Inside a hexacopter's body of thin 5052 aluminium sheet, two of these beams carry the battery deck and the payload's pull to the body's side walls, about 206 N each in a 2 g climb; 400 are needed a year. Each runs fore and aft, 66 mm from the centre, on a floor that is flat to about 150 mm each way and then curves up to a welded seam about 65 mm above it; the deck's underside is 27.2 mm above the floor. Plates 39 mm long and 1.5 mm thick lie on the floor at 110 mm to front and rear, over the landing gear's sockets, and three plugs of 22 x 10 mm pass through the beam 14.6 mm above the floor, at 51 and 17 mm forward and 17 mm rearward on one side of the craft, and the same on the other. An aerial's lead, 1.8 mm thick, crosses the craft through both beams at the same height, 51 mm rearward.

A web standing on the floor uses the floor as its lower flange, so 1 mm of 5052-H32 is enough. It is laser-cut and has one bend, with no tool to pay for. Being of the floor's own alloy, it can be stitch-welded to the flat part.

The bend makes a flange 10 mm wide and 176 mm long under the deck. It bears the packs and keeps the web's top edge from buckling.

The ends follow the body's curve and sweep up as horns to 62 mm, just short of the seam. There the wall stands upright and can take the load as shear; a beam that ended on the flat floor would leave it to bend. The horns are not welded but set in 5 mm fillets of structural epoxy once the body is closed, so that the wall keeps its temper.

If the ends touched the curved wall, a pressed body that is slightly tight would hold the web off the floor. So the web's foot ends 148 mm to front and rear, 2 mm short of the curve, and from there on the edge is cut back 0.5 mm both lengthwise and upward. That leaves 0.5 to 0.7 mm to the wall, which the epoxy bridges.

Shallow notches sit over the two plates. The windows are 24 x 12 mm, 1 mm clear of the plugs' sides and 0.8 mm clear of their tightest corners. A fourth one, 51 mm rearward, passes the aerial's lead and makes the row symmetrical, so the same piece turned round fits the other side.

CAD program (build123d, mm):

```python
"""Keel."""

import functools
import math
from build123d import *

ARMS = range(1, 7)  # numbered clockwise from the one just right of the latch
ARM_STEP = 60
DIHEDRAL = 5
ARM_Z = 347  # where the arms' axes meet
WALL = 0.8
BOND = 0.2
RUN_OUT = 50
HUB_R, HUB_BULGE = 194, 10
BELLY_Z, BELLY_ROUND = 297, 26
RIM_Z, RIM_ROUND = 425, 6
LIP_R, LIP_H, LIP_ROUND = 161, 8, 2.5
HATCH_D, RETURN_H = 300, 6  # the lip turns down again round the hatch, and so makes a ring frame between the stubs
STEP_R, STEP_H = 22, 3  # a step that stiffens the belly
BULGE_R = (((RIM_Z - BELLY_Z) / 2) ** 2 + HUB_BULGE**2) / (2 * HUB_BULGE)
STUB_D, STUB_END = 56, 290
FLARE = [(165, 90, 53), (188, 71, 47), (208, 52, 40), (224, 37, 33), (235, 29.5, 29), (244, 28, 28)]  # along the arm, half width, half height
FLARE_BLEND = 16
FLAT_Y, FLAT_DRAFT = 173, 10  # the two flats for latch and hinge, at the lid's edge
FLAT_W, FLAT_H, FLAT_ROUND, FLAT_BLEND = 32, 39, 4, 7
LID_GAP = 3.7
LID_Z = RIM_Z + LID_GAP
ARCH_Y = 110
HOLDER_X = 66
BACKING, BACKING_T = (31, 39), 1.5
FLOOR_Z = BELLY_Z + WALL
DECK_Z = 325
KEEL_T, KEEL_FLANGE, KEEL_WINDOW = 1, (176, 10), (24, 12, 3)  # two keels over the leg sockets carry packs and payload to the drum's wall
KEEL_L, KEEL_SWEEP, KEEL_HORN = 422, 65, 62  # their ends sweep up as horns to just under the seam, where the wall stands upright
KEEL_FOOT, KEEL_GAP = 296, 0.5  # the foot ends just short of the belly's curve; beyond it the ends are cut back this far, lengthwise and upward, for a tight body
BOARD_T = 1.6
STANDOFF = (14, 0.8, 5, 8)  # bonding standoff M3: base, its thickness, barrel, height
XT90 = (22, 10, 10.9, 4.5, 8)
BRANCHES = (-51, -17, 17)
BOARD_Z = FLOOR_Z + STANDOFF[3]
BOARD_TOP = BOARD_Z + BOARD_T


def sin(angle):
    return math.sin(math.radians(angle))


def cos(angle):
    return math.cos(math.radians(angle))


ARM_AT = {k: Rot(0, 0, -ARM_STEP * k) * Pos(0, 0, ARM_Z) * Rot(0, -DIHEDRAL, 0) for k in ARMS}
FRONT = Plane((0, -FLAT_Y, LID_Z), x_dir=(0, sin(FLAT_DRAFT), cos(FLAT_DRAFT)), z_dir=(0, -cos(FLAT_DRAFT), sin(FLAT_DRAFT))).location
REAR = Rot(0, 0, 180) * FRONT


def drum_section(inset):
    """Half the section of the hub's drum, inset from its skin."""
    low, high = BELLY_Z + inset, RIM_Z - inset
    edge = HUB_R - BULGE_R + math.sqrt((BULGE_R - inset) ** 2 - ((high - low) / 2) ** 2)
    step = [(STEP_R + 3 * STEP_H, low), (STEP_R, low + STEP_H)]
    top, toe = high + LIP_H, HATCH_D / 2 + LIP_ROUND + inset
    lip = [(toe, top - RETURN_H), (toe + 1, top), (LIP_R - inset - 0.5, top), (LIP_R - inset, high)]
    with BuildSketch() as section:
        with BuildLine():
            Polyline((edge, low), *step, (0, low + STEP_H), (0, top - RETURN_H), *lip, (edge, high))
            ThreePointArc((edge, high), (HUB_R - inset, (low + high) / 2), (edge, low))
        make_face()
        rounds = [BELLY_ROUND - inset, RIM_ROUND - inset, 3 * STEP_H - inset, 3 * STEP_H + inset, *(LIP_ROUND + side * inset for side in (1, -1, -1, 1))]
        for corner, radius in zip([(edge, low), (edge, high), *step, *lip], rounds):
            fillet(section.vertices().sort_by_distance(corner)[0], radius)
    return section.sketch


def stub_body(inset):
    """One stub along X, with the flare that runs into the drum."""
    with BuildPart() as stub:
        for before, (x, wide, high), after in zip([FLARE[0], *FLARE], FLARE, [*FLARE[1:], None]):
            lean = [math.hypot(1, (after[i] - before[i]) / (after[0] - before[0])) if after else 1 for i in (1, 2)]
            with BuildSketch(Plane.YZ.offset(x)):
                Ellipse(wide - inset * lean[0], high - inset * lean[1])
        loft()
        with BuildSketch(Plane.YZ.offset(FLARE[-1][0])):
            Circle(STUB_D / 2 - inset)
        extrude(amount=STUB_END + RUN_OUT - FLARE[-1][0])
    return stub.part


def flat_pocket(width, inset, blend=0):
    """The pocket in front of a flat, with sloping sides that may blend into it."""
    deep, high, grow = 16, 60, 0.5 * inset
    with BuildPart() as pocket:
        for z, spread in ((-inset, grow), (deep - inset, grow + 0.8 * deep)):
            with BuildSketch(Plane.XY.offset(z)):
                with Locations(((high - FLAT_H) / 2, 0)):
                    RectangleRounded(high + FLAT_H + 2 * spread, width + 2 * spread, FLAT_BLEND + spread)
        loft(ruled=True)
        if blend:
            fillet(pocket.faces().sort_by(Axis.Z)[0].edges(), blend + inset)
    return pocket.part


@functools.cache
def hub_body(inset):
    """The hub's outside (inset 0), or the room in it."""
    section, stub, pocket = drum_section(inset), stub_body(inset), flat_pocket(FLAT_W, inset, FLAT_BLEND)
    with BuildPart() as hub:
        with BuildSketch(Plane.XZ.rotated((0, 0, ARM_STEP / 2))):
            add(section)
        revolve(axis=Axis.Z)
        add([at * stub for at in ARM_AT.values()])
        roots = [e for e in hub.edges().filter_by(GeomType.BSPLINE) if all(math.hypot((e @ t).X, (e @ t).Y) < HUB_R + 0.1 for t in (0, 0.5, 1))]
        fillet(roots, FLARE_BLEND + inset)
        add([FRONT * pocket, REAR * pocket], mode=Mode.SUBTRACT)
        fillet(hub.edges(Select.NEW), FLAT_ROUND - inset)
    return hub.part


KEEL_H = DECK_Z - FLOOR_Z


def keel_web():
    """The web seen from outboard, with the floor at y = 0; its ends follow the belly up into the flares, and taper out there."""
    faces = [Plane((HOLDER_X + side * KEEL_T / 2, 0, FLOOR_Z), x_dir=(0, 1, 0), z_dir=(1, 0, 0)) for side in (-1, 1)]
    rooms = [face.to_local_coords(section(hub_body(WALL), face)) for face in faces]
    with BuildSketch() as web:
        Rectangle(KEEL_L, KEEL_HORN, align=(Align.CENTER, Align.MIN))
        with Locations((0, KEEL_H - 2 * KEEL_T)):
            RectangleRounded(KEEL_L, 3 * KEEL_SWEEP, KEEL_SWEEP, align=(Align.CENTER, Align.MIN), mode=Mode.SUBTRACT)
        for room in rooms:
            for side in (-1, 1):  # one for each end
                add(Pos(side * KEEL_GAP, KEEL_GAP) * room, mode=Mode.INTERSECT)
        Rectangle(KEEL_FOOT, 2 * KEEL_GAP, align=(Align.CENTER, Align.MIN))  # the foot reaches down to the flat floor
        with Locations((-ARCH_Y, 0), (ARCH_Y, 0)):  # bears on the backing plates
            Rectangle(BACKING[1] + 2 * BOND, 2 * BACKING_T, mode=Mode.SUBTRACT)
        with Locations(*[(y, BOARD_TOP + XT90[1] / 2 - FLOOR_Z) for y in (*BRANCHES, -BRANCHES[0])]):  # the branch plugs reach through to the board
            RectangleRounded(*KEEL_WINDOW, mode=Mode.SUBTRACT)
    return web.sketch


web, (length, wide) = keel_web(), KEEL_FLANGE
with BuildPart() as keel:
    extrude(web, amount=KEEL_T, dir=(0, 0, 1))
    with BuildSketch(Plane.YZ):  # the flange under the deck, bent outboard
        with Locations((KEEL_H - 2 * KEEL_T, 2 * KEEL_T)):
            Circle(2 * KEEL_T)
            Circle(KEEL_T, mode=Mode.SUBTRACT)
            Rectangle(wide, wide, align=(Align.MIN, Align.MAX), mode=Mode.INTERSECT)
        with Locations((KEEL_H, 2 * KEEL_T)):
            Rectangle(KEEL_T, wide - 2 * KEEL_T, align=(Align.MAX, Align.MIN))
    extrude(amount=length / 2, both=True)

result = keel.part
```
